A granulator's hopper and screen box are held shut by hooks. Each pair of hooks hangs on one pin, which this job is about.

Requirements:
- The pin sits in a fixed lug, 30 wide, with a reamed bore of 16.
- On each side of the lug is a swivel block, 28 wide, also with a 16 bore, spaced from the lug by a spring washer in a gap of 0.7.
- Tightened, each hook loads its block with 8 kN across the pin; the two pull in opposite directions.
- Slackened, the blocks turn by 42 degrees, by hand, several times a week.
- Nothing may slide off sideways, yet the set must come apart with hand tools.
- Toward the machine's middle there are 60 from the lug's centre.
- Oil film, plastic dust; 300 pins a year.

Each block overhangs the lug, so bending decides the material. From the lug's face to the block's middle is 14.7. That gives 8,000 x 14.7 = 118,000 N·mm over a section modulus of 398 mm³, or 296 MPa. Mild steel would yield. 42CrMo4, hardened and tempered, has ample reserve.

The pin starts as bright bar, is grooved at both ends on the lathe, heat-treated and ground to 15.94, so that it slides in the 16 bores and the blocks turn freely.

Retaining clips in grooves of 12 diameter hold the stack. The grooves begin 43.7 from the middle: half the lug, the washer's gap and one block. They lie outside the blocks, where the pin carries no bending, so the thinner section costs no strength.

Three millimetres remain beyond each groove to back the clip. The total length is 96.1, and both ends are chamfered by 0.5 for threading through.

The model, in OpenSCAD:

```openscad
// Lock pin.

$fn = 96;

PIN_CLIP = [12, 23, 1.3];  // DIN 6799: groove, outside, thickness
CLIP_PLAY = 0.05;
LOCK_LUG = 30;
LOCK_BLOCK = 28;
LOCK_PIN = 16;
WAVE_GAP = 0.7;
LOCK_GRIP = LOCK_LUG / 2 + WAVE_GAP + LOCK_BLOCK;

// (r, z) along a pin with a DIN 6799 groove at that distance on each side of its middle.
function pin_profile(d, grip, clip) =
    let (
        r = d / 2 - 0.03,
        root = clip[0] / 2,
        land = grip + clip[2] + CLIP_PLAY,
        half = [
            [r, grip], [root, grip], [root, land], [r, land],
            [r, land + 2.5], [r - 0.5, land + 3], [0, land + 3]
        ]
    )
    concat([for (i = [len(half) - 1 : -1 : 0]) [half[i][0], -half[i][1]]], half);

rotate_extrude()
    polygon(pin_profile(LOCK_PIN, LOCK_GRIP, PIN_CLIP));
```
